Cables rise through the hollow turning joint of a robot. They need a fixed guard between them and the spinning, greased gears.

Heights are from the floor of a 70 mm recess in the fixed base, where the part stands.
- The reducer's face closes the recess at 5.55 mm. A 66 x 2 O-ring goes between, in a gap of 1.55 mm.
- Reducer parts with a 50 mm bore turn around the guard up to 80 mm, at up to 890 rpm.
- A lip seal for a 48 mm shaft, in the turret, has its lip at 98 mm and turns at 25 rpm. It is pushed on over the guard's upper end.
- The turret's ceiling is at 113.5 mm.
- Inside: 14 leads, three of 11.5 mm, two of 7.5, seven of 6 and two of 4. Their plugs, up to 19 mm across, pass one at a time.
- 200 a year.

The seal fixes the outside at 48 mm, which leaves 1 mm all round inside the spinning 50 mm bore. Everything else should go to the cables. A 2.5 mm wall gives a 43 mm bore, which the leads fill to 43%, so a plug can still be drawn past them.

The flange is 69.9 across, to drop into the recess, and 4 thick. That leaves exactly the 1.55 mm in which the O-ring is squeezed, and the ring holds the flange down without screws. The length is 111.55, 2 mm short of the ceiling.

The upper end tapers at 20° to 44.5 mm, so the seal's lip slides on without folding back. Both mouths of the bore are chamfered to spare the cables.

I turn it from hollow C45 bar, with flange and running surface true to each other. At 25 rpm the lip needs no hardening. It is blackened.

The part in CadQuery (millimetres):

```python
"""Cable sleeve."""

import cadquery as cq

LEAD = 0.5

SLEEVE_D = 48
SLEEVE_SEAL_DEPTH = 1.55  # step for an O-ring of 2 mm cord, squeezed by a little under a quarter

J1_SEAT_Z = 30
SLEEVE_BORE, SLEEVE_FLANGE, SLEEVE_FLANGE_T, SLEEVE_TOP = 43, 70, 4, 136
SLEEVE_Z = J1_SEAT_Z - SLEEVE_SEAL_DEPTH - SLEEVE_FLANGE_T

SLEEVE_LENGTH, SEAL_ENTRY, SEAL_LEAD = SLEEVE_TOP - SLEEVE_Z, 44.5, 4.8  # DIN 3760 lead-in of 20 degrees for the seal's lip

flange_r = (SLEEVE_FLANGE - 0.1) / 2
bore_r = SLEEVE_BORE / 2

sleeve = (
    cq.Workplane("XZ")
    .polyline([
        # outside, z rising
        (flange_r - LEAD, 0),
        (flange_r, LEAD),
        (flange_r, SLEEVE_FLANGE_T - LEAD),
        (flange_r - LEAD, SLEEVE_FLANGE_T),
        (SLEEVE_D / 2, SLEEVE_FLANGE_T),
        (SLEEVE_D / 2, SLEEVE_LENGTH - SEAL_LEAD),
        (SEAL_ENTRY / 2, SLEEVE_LENGTH),
        # bore, with a lead-in on each mouth
        (bore_r + LEAD, SLEEVE_LENGTH),
        (bore_r, SLEEVE_LENGTH - LEAD),
        (bore_r, LEAD),
        (bore_r + LEAD, 0),
    ])
    .close()
    .revolve(360, (0, 0, 0), (0, 1, 0))
)

result = sleeve
```
